A 400 W servo motor turns a robot's lower arm through this pinion. Distances are from the motor's mounting face. The shaft is 14 mm in diameter with a 5 mm key, has a shoulder at 10 mm and ends at 39 mm, with an M5 thread in its end for a screw and a 26 mm washer 3 mm thick. The mating gear has 107 teeth of module 1.5 and 20° pressure angle, lies from 25 to 39 mm, and runs at 96.75 mm centres. The pinion's chamber is 52 mm across and 50 mm deep, and is greased. Peak torque is 3.8 N m, reversing, at up to 4,750 rpm. One goes in each robot, 400 a year.

Centres of 96.75 mm leave 22 teeth for the pinion. That is above 17, so a 20° tooth isn't undercut.

The toothed part runs from 24 to 40 mm and overlaps the gear by 1 mm at each end. Below it, a 28 mm hub fills the space down to the shaft's shoulder. The pinion ends 1 mm beyond the shaft, so the end washer presses on the pinion and clamps it against the shoulder. Washer and screw head end at 48 mm, inside the chamber.

The keyway is cut 2.3 mm deep into the bore, and about 5 mm of steel remains between its corners and the tooth roots. Tooth force is 3.8 N m over 16.5 mm, or 230 N, which is light. At this speed wear matters more, so the pinion is 16MnCr5, turned, broached, hobbed and case hardened. Hardening moves the bore, which is therefore ground last to fit the shaft closely.

CAD program (build123d, mm):

```python
"""Twist pinion."""

import math
from collections import namedtuple
from build123d import *

HERE = Location()


def lift(z):
    return Pos(0, 0, z)


def polar(radius, angle):
    return radius * math.cos(math.radians(angle)), radius * math.sin(math.radians(angle))


def ring(pcd, count, start=0):
    return [polar(pcd / 2, start + 360 * k / count) for k in range(count)]


def oblong(x0, x1, y0, y1, r=0):
    return [(x0, y0, r), (x1, y0, r), (x1, y1, r), (x0, y1, r)]


LEAD_IN = 0.5
KEYWAY = {3: 1.4, 5: 2.3, 6: 2.8}  # DIN 6885 depth in the hub
Motor = namedtuple("Motor", "watts rpm square length plate corners pilot pcd screw shaft reach collar key grams")  # rpm: rated
MOTORS = {
    "J1": Motor(800, 2000, 100, 129, 10, 132, 95, 115, 8, 19, 39, 10, 6, 4400),
    "J2": Motor(1500, 2000, 130, 158, 12, 164, 110, 145, 8, 22, 45, 6, 6, 8200),
    "J7": Motor(400, 3000, 80, 112, 8, 104, 70, 90, 5, 14, 39, 10, 5, 2400),
    "J3": Motor(500, 2000, 100, 140, 10, 132, 95, 115, 8, 19, 39, 6, 6, 4300),
    "J4": Motor(150, 3000, 60, 88, 6, 80, 50, 70, 4, 8, 22, 4, 3, 900),
    "J5": Motor(150, 3000, 40, 108, 6, 54, 30, 46, 4, 8, 26, 4, 3, 680),
    "J6": Motor(50, 3000, 40, 92, 6, 54, 30, 46, 4, 8, 20, 4, 3, 530),
}
Gear = namedtuple("Gear", "module teeth z0 z1")
PINIONS = {"J1": Gear(1.5, 29, 72, 88), "J7": Gear(1.5, 22, 72, 88), "J4": Gear(1.5, 50, 117, 125), "J6": Gear(1, 60, 184, 189)}
BACKLASH = 0.08  # off each tooth; the flanks are hobbed and not ground
Cycloid = namedtuple("Cycloid", "ratio torque flange body pilot bore flange_from flange_to length case_bolts carrier_bolts carrier_screw module sun crank motor_z grams")
HOLLOW = Cycloid(32.54, 490, 222, 182, 150, 66, 22, 44, 56, ring(204, 8, 22.5), [xy for turn in (-20, 0, 20) for xy in ring(104, 3, turn)], 10, 1.25, 61, 37, 112, 14600)


def ream_stock(d):
    return 0.2 if d <= 13 else 0.5


def outline(corners):
    """A closed wire through corners (x, y) or (x, y, radius)."""
    points, ends, arcs = [Vector(*corner[:2]) for corner in corners], [], []
    for k, (corner, point) in enumerate(zip(corners, points)):
        r = corner[2] if len(corner) > 2 else 0
        back, on = ((points[j % len(points)] - point).normalized() for j in (k - 1, k + 1))
        half = math.radians(back.get_angle(on)) / 2
        ends.append((point + back * (r / math.tan(half)), point + on * (r / math.tan(half))))
        arcs.append([Edge.make_three_point_arc(ends[k][0], point + (back + on).normalized() * (r / math.sin(half) - r), ends[k][1])] if r else [])
    edges = []
    for k, arc in enumerate(arcs):
        start, end = ends[k][1], ends[(k + 1) % len(ends)][0]
        edges += arc + ([Edge.make_line(start, end)] if (end - start).length > 1e-6 else [])
    return Wire(edges)


def prism(corners, z0, z1, at=HERE):
    return Solid.extrude(Face(outline(corners)), (0, 0, z1 - z0)).moved(at * lift(z0))


def turned(profile, at=HERE):
    """A profile of (radius, z) corners, revolved about z."""
    return Solid.revolve(Face(outline(profile)).moved(Location(Plane.XZ)), 360, Axis.Z).moved(at)


Turning = namedtuple("Turning", "outside inside cuts groove", defaults=[(), None])  # groove: floor diameter, from, to


def lands(z, *steps):
    """Corners (radius, z) of a stepped face that starts at z; each step is a diameter and the z where it ends."""
    starts = [z] + [end for _, end in steps]
    return [(d / 2, height) for (d, end), start in zip(steps, starts) for height in (start, end)]


def tip(gear):
    return gear.module * (gear.teeth + 2)


def motor_pinion_teeth(axis):
    gear = PINIONS[axis]
    return gear._replace(z0=HOLLOW.motor_z - gear.z1, z1=HOLLOW.motor_z - gear.z0)


def motor_pinion_blank(axis):
    gear, m = motor_pinion_teeth(axis), MOTORS[axis]
    return Turning(lands(m.collar, (m.shaft + 14, gear.z0), (tip(gear), gear.z1)), lands(m.collar, (m.shaft, gear.z1)))


def removed(cut):
    """What a cutter takes away."""
    if cut.kind == "flat":
        return [prism(oblong(*cut.points, cut.d / 2), 0, cut.depth, cut.seat)]
    r, depth = cut.d / 2, cut.depth
    if cut.kind == "rim":
        profile = [(cut.more[0] / 2, 0), (r, 0), (r, depth), (cut.more[0] / 2, depth)]
    elif cut.kind == "bore" and cut.more[1]:
        profile = [(0, 0), (r, 0), (r, depth - LEAD_IN), (r + LEAD_IN, depth), (0, depth)]
    elif cut.kind in ("bore", "sink", "back"):
        profile = [(0, 0), (r, 0), (r, depth), (0, depth)]
    elif cut.kind == "hole":
        profile = [(0, 0), (r, 0), (r, -depth), (0, -depth - 0.36 * r)]
    else:
        core, further = (r - cut.more / 2, 2 * cut.more) if cut.kind == "tap" else (r - ream_stock(cut.d) / 2, 1)
        profile = [(0, 0), (r, 0), (r, -depth), (core, -depth), (core, -depth - further), (0, -depth - further - 0.36 * core)]
    return [turned(profile, cut.seat * Pos(*point)) for point in cut.points]


def section(turning):
    """The corners of half a turned piece, with a lead-in on each square outer edge."""
    points, corners = [Vector(*point) for point in turning.outside + turning.inside[::-1]], []
    for k, point in enumerate(points):
        back, ahead = points[k - 1] - point, points[(k + 1) % len(points)] - point
        size = min(LEAD_IN, 0.25 * back.length, 0.25 * ahead.length)
        is_edge = ahead.cross(back).Z > 0 and abs(ahead.dot(back)) < 1e-6
        corners += [point + back.normalized() * size, point + ahead.normalized() * size] if is_edge else [point]
    return [(corner.X, corner.Y) for corner in corners]


def teeth(gear):
    """The outline of a spur gear with 20 degree involute teeth."""
    pitch, pressure = gear.module * gear.teeth / 2, math.radians(20)
    base, root, top = pitch * math.cos(pressure), pitch - 1.25 * gear.module, tip(gear) / 2 + 0.1
    foot = max(base, root + 0.3 * gear.module)

    def half_tooth(radius):
        roll = math.acos(base / radius)
        return math.degrees((math.pi * gear.module / 2 - BACKLASH) / (2 * pitch) + math.tan(pressure) - pressure - math.tan(roll) + roll)

    edges, step, heel = [], 360 / gear.teeth, half_tooth(foot) + math.degrees(0.15 * gear.module / root)
    for angle in (k * step for k in range(gear.teeth)):
        rising, falling = ([polar(radius, angle + side * half_tooth(radius)) for radius in (foot, pitch, top)] for side in (-1, 1))
        edges += [Edge.make_line(polar(root, angle - heel), rising[0]), Edge.make_three_point_arc(*rising), Edge.make_line(rising[2], falling[2]),
                  Edge.make_three_point_arc(*falling[::-1]), Edge.make_line(falling[0], polar(root, angle + heel)),
                  Edge.make_line(polar(root, angle + heel), polar(root, angle + step - heel))]
    return Face(Wire(edges))


def keyway(m, z0, z1):
    return prism(oblong(0, m.shaft / 2 + KEYWAY[m.key], -m.key / 2, m.key / 2), z0, z1)


turning = motor_pinion_blank("J7")
gear = motor_pinion_teeth("J7")
keyed_to = MOTORS["J7"]

with BuildPart() as piece:
    with BuildSketch(Plane.XZ):
        Polygon(*section(turning), align=None)
        if turning.groove:
            floor, z0, z1 = turning.groove
            add(Face(outline(oblong(floor / 2, floor / 2 + 2, z0, z1))), mode=Mode.SUBTRACT)
    revolve(axis=Axis.Z)
    for cut in turning.cuts:
        add(removed(cut), mode=Mode.SUBTRACT)
    if keyed_to:
        add(keyway(keyed_to, 0, gear.z1), mode=Mode.SUBTRACT)
    if gear:
        extrude(teeth(gear).moved(lift(gear.z0)), amount=50, both=True, mode=Mode.INTERSECT)

result = piece.part
```
